The drive wheels of an indoor robot need a running surface. The wheel's aluminium rim is a plain cylinder, 120 mm across and 28 mm wide, with 0.5 mm chamfers at both edges, and its axle runs 75 mm above the floor. Each wheel is pressed down with 190 N, and with up to about 220 N on uneven ground. The motor can put 30 N m into it for a moment. The robot steers by turning its two wheels at different speeds, often on the spot, so the surface scrubs sideways. Workshop floors carry traces of cutting oil. The surface must not creep round the rim. 100 wheels a year.

Oil decides the rubber: NBR. It is pressed round the rim and vulcanised to it in a small mould. The bond covers π × 120 × 28 = 10,556 mm², and 30 N m puts 500 N on it, or 0.05 MPa, so it needs no keying. At both edges the rubber fills the rim's chamfers.

Axle height and rim leave 15 mm of rubber. The surface is crowned: it falls 1.5 mm from the middle to the edges, which are then rounded by 3 mm. The wheel so rests mainly on its middle, and scrubs over a narrower strip when the robot turns on the spot.

Each shoulder has 40 grooves, 3 mm wide, slanted 30° off the radius. They cut 3.5 mm in from the side and reach about 8 mm down, so a 21 mm band in the middle stays whole, and so does the rubber next to the bond. They open to the sides, and leave the mould along the axle.

The part in FreeCAD (millimetres):

```python
"""Tread. z runs outward along the axle from the outer face of the slide, the plate that carries the motor; rim and rubber lie from z = 18 to 46."""

import math
import FreeCAD as App
import Part
from FreeCAD import Vector

WHEEL_D, WHEEL_W, RIM_D, WHEEL_FACE = 150, 28, 120, 280
TREAD_GROOVES, TREAD_GROOVE, TREAD_SLANT = 40, (18, 3, 3.5), 30  # in each shoulder: count; length, width and depth; degrees off the radius
SLIDE_Y = 224
SLIDE_T = 20
WHEEL_OUT = WHEEL_FACE - SLIDE_Y - SLIDE_T / 2

inner = WHEEL_OUT - WHEEL_W
middle = inner + WHEEL_W / 2

# the crown drops 1.5 towards each side; its shoulders are rounded to radius 3
shoulder_r = 3
crown_r = ((WHEEL_W / 2) ** 2 + 1.5 ** 2) / (2 * 1.5)
crown_x = WHEEL_D / 2 - crown_r
rise = WHEEL_W / 2 - shoulder_r
run = math.sqrt((crown_r - shoulder_r) ** 2 - rise ** 2)
shoulder_x = crown_x + run
angle = math.atan2(rise, run)  # where shoulder and crown meet
half = (angle + math.pi / 2) / 2


def shoulder_point(a, side):
    """Point on the shoulder's arc, a radians off the radius; side is -1 at the inner face and 1 at the outer."""
    return Vector(shoulder_x + shoulder_r * math.cos(a), 0, middle + side * (rise + shoulder_r * math.sin(a)))


inner_side = Vector(shoulder_x, 0, inner)
outer_side = Vector(shoulder_x, 0, WHEEL_OUT)
inner_crown = shoulder_point(angle, -1)
outer_crown = shoulder_point(angle, 1)

rim = Part.makePolygon([
    inner_side,
    Vector(RIM_D / 2 - 0.5, 0, inner),
    Vector(RIM_D / 2, 0, inner + 0.5),
    Vector(RIM_D / 2, 0, WHEEL_OUT - 0.5),
    Vector(RIM_D / 2 - 0.5, 0, WHEEL_OUT),
    outer_side,
])
section = Part.Wire(rim.Edges + [
    Part.Arc(outer_side, shoulder_point(half, 1), outer_crown).toShape(),
    Part.Arc(outer_crown, Vector(WHEEL_D / 2, 0, middle), inner_crown).toShape(),
    Part.Arc(inner_crown, shoulder_point(half, -1), inner_side).toShape(),
])
tread = Part.Face(section).revolve(Vector(0, 0, 0), Vector(0, 0, 1), 360)

length, width, depth = TREAD_GROOVE
r = width / 2
a = length / 2 - r
slot = Part.Wire([
    Part.LineSegment(Vector(-a, -r, -depth), Vector(a, -r, -depth)).toShape(),
    Part.Arc(Vector(a, -r, -depth), Vector(a + r, 0, -depth), Vector(a, r, -depth)).toShape(),
    Part.LineSegment(Vector(a, r, -depth), Vector(-a, r, -depth)).toShape(),
    Part.Arc(Vector(-a, r, -depth), Vector(-a - r, 0, -depth), Vector(-a, -r, -depth)).toShape(),
])
groove = Part.Face(slot).extrude(Vector(0, 0, 2 * depth))
groove.rotate(Vector(0, 0, 0), Vector(0, 0, 1), TREAD_SLANT)
groove.translate(Vector(WHEEL_D / 2, 0, 0))

for z in (inner, WHEEL_OUT):
    grooves = []
    for i in range(TREAD_GROOVES):
        turn = 180 / TREAD_GROOVES + 1 + i * 360 / TREAD_GROOVES
        place = App.Placement(Vector(0, 0, z), App.Rotation(Vector(0, 0, 1), turn))
        grooves.append(groove.transformed(place.toMatrix()))
    tread = tread.cut(grooves)

result = tread
Part.show(result)
```
